- Purpose: keep a strip feeder's front and back plates apart at the right-hand side, and stop a guide arm from turning on its single stud.
- Datum: x to the right from the strip's middle, z up from the drive roll's axis.
- The plates' inner faces are 8 mm apart. Both plates end below at z = -243; the front one ends at x = 69.
- The strip's liners end at x = 46.
- An M6 screw passes through at x = 56, z = -63, and an M5 at x = 58, z = -234.
- The guide arm's flat foot spans x = 44 to 64 at z = 61 and must rest on this part.
- Warm, with flux dust about.
- Sixty a year.

The one size that matters is the 8 mm between the plates. Bright flat bar brings that with it, so the rail is sawn from 304 bar and drilled, and its faces need no milling. Stainless stands the warm dust without paint, which would spoil the gap.

It runs from z = -243 to 61, 304 mm in all, so that its sawn top end is the seat for the guide arm. The foot rests on it over 18 mm and cannot turn on its stud.

The rail is 20 mm wide, from the liners' edge at x = 46 to x = 66, and stays 3 mm inside the front plate's edge. That leaves at least 5 mm of metal beside either hole. The holes are plain, 6.6 and 5.5 mm, because both screws only pass through.

The width is the bar's own: 8 mm flat is stocked 20 mm wide, not 19, so for a 19 mm rail a long edge would have to be milled down by 1 mm.

The part in FreeCAD (millimetres):

```python
"""Side rail."""

import FreeCAD as App
import Part
from FreeCAD import Vector

CLEAR = {3: 3.4, 4: 4.5, 5: 5.5, 6: 6.6, 8: 9, 10: 11, 12: 13.5, 16: 17.5}
ROLL_D = 50
STRIP_Y = -ROLL_D / 2
LINER_T = 4
BACK_Y = STRIP_Y + LINER_T
BODY_Z = (-243, 77)
FRONT_Y = STRIP_Y - LINER_T
RAIL_X, RAIL_TOP = (46, 66), 61  # as wide as the flat bar, 20 x 8
RAIL_SCREW = [(58, -234)]
BRIDGE_LONG = [(-41, -63), (56, -63)]


def block(x, y, z):
    return Part.makeBox(x[1] - x[0], y[1] - y[0], z[1] - z[0], Vector(x[0], y[0], z[0]))


def clearance(places, m, depth):
    return [Part.makeCylinder(CLEAR[m] / 2, depth, Vector(x, FRONT_Y, z), Vector(0, 1, 0)) for x, z in places]


rail = block(RAIL_X, (FRONT_Y, BACK_Y), (BODY_Z[0], RAIL_TOP))
holes = clearance(BRIDGE_LONG[1:], 6, BACK_Y - FRONT_Y)
holes += clearance(RAIL_SCREW, 5, BACK_Y - FRONT_Y)
rail = rail.cut(holes)

result = rail
Part.show(result)
```
